Half of one side of a small satellite needs a cover that carries a GPS antenna and leaves a camera, two heater posts and a safety-pin socket free. From the side's centre line (right positive) and the rails' lower ends, in mm: M2.5 threads at ±38.5, heights 124.5 and 214; an 18 lens at (9, 182.5), its glass starting 1.4 above the mounting face; posts with corners rounded to 1, filling -25.3 to -17.7 by 113 to 120.7, and 30.7 to 38.3 by 110.6 to 118.3; the 5 wide socket at (0.5, 117.5), with test pins in the 20 to its right; a boom support, 16 x 5.5, on M1.6 screws at (-23.7, 109.7) and (-11.3, 109.7); the antenna, 21 square and turned 45 degrees, at (14.5, 147.5), its M1.6 earth screw at (3, 158) and its lead's 3 bush at (-21, 149). The rails are 83 apart, a solar board ends at 106.75, and two covers are needed a year.

Everything here sits on or passes through one plane, so a flat sheet will do. Aluminium also gives the antenna a ground plane and an earth. I cut it from 1.5 sheet in one operation and deburr it; at that thickness the lens's glass starts almost level with the outer face, and the panel hardly enters a wide view.

- It is 82.6 wide, which leaves 0.2 to each rail.
- The lower edge is at 107. That clears the solar board by 0.25 and still backs practically the whole foot of the boom support.
- The camera port is 19 across, 0.5 clear of the lens all round.
- One window passes the left post with at least 0.2 to spare. A second one, 29 wide, frees the pin socket and test pins together.
- The right post stands close to the edge. A closed window would leave a weak strip there, so the corner is notched out instead.

Window corners are rounded to 1.

The part in CadQuery (millimetres):

```python
"""Bare panel."""

import cadquery as cq

WIDTH = 100
HALF = WIDTH / 2
LEVELS = (13, 102.5, 124.5, 214)  # the screws of ribs and panels
SIDE_U = 38.5
BUSH_D = 3
PANEL_W, PANEL_H = 82.6, 98
PANEL_Z = ((LEVELS[0] + LEVELS[1]) / 2, (LEVELS[2] + LEVELS[3]) / 2)
BARE_T, BARE_LOW = 1.5, 107
PORT_U, PORT_Z, PORT_D = 9, 182.5, 19
BARE_WINDOWS = ((-25.5, -8, 112.8, 121), (-5, 24, 113.5, 121))  # u from, u to, low, high
BARE_NOTCH = (29.5, 119)
PATCH_LEAD, PATCH_EARTH = (-21, 149), (3, 158)
BOOM_U = -17.5
SADDLE_Z = 109.7
SADDLE_SCREW = 6.2
CLEAR = {1.6: 1.8, 2: 2.2, 2.5: 2.7, 3: 3.2, 4: 4.3}


def span(x0, x1, y0, y1, thickness, radius):
    """A rounded plate between limits."""
    return (
        cq.Workplane("XY")
        .moveTo((x0 + x1) / 2, (y0 + y1) / 2)
        .rect(abs(x1 - x0), abs(y1 - y0))
        .extrude(thickness)
        .edges("|Z")
        .fillet(radius)
    )


def pierced(plate, thickness, holes):
    """A flat piece from its plate and its holes, given as (diameter, places)."""
    for diameter, places in holes:
        tools = cq.Workplane("XY").pushPoints(places).circle(diameter / 2).extrude(thickness)
        plate = plate.cut(tools)
    return plate


SADDLE_HOLES = [(BOOM_U + side * SADDLE_SCREW, SADDLE_Z) for side in (-1, 1)]


def make_bare_panel():
    plate = span(-PANEL_W / 2, PANEL_W / 2, BARE_LOW, PANEL_Z[1] + PANEL_H / 2, BARE_T, 1)
    for window in BARE_WINDOWS:
        plate = plate.cut(span(*window, BARE_T, 1))
    plate = plate.cut(span(BARE_NOTCH[0], HALF, LEVELS[1], BARE_NOTCH[1], BARE_T, 1))
    screws = [(side * SIDE_U, z) for side in (-1, 1) for z in LEVELS[2:]]
    return pierced(
        plate,
        BARE_T,
        [
            (PORT_D, [(PORT_U, PORT_Z)]),
            (CLEAR[2.5], screws),
            (CLEAR[1.6], [*SADDLE_HOLES, PATCH_EARTH]),
            (BUSH_D, [PATCH_LEAD]),
        ],
    )


result = make_bare_panel()
```
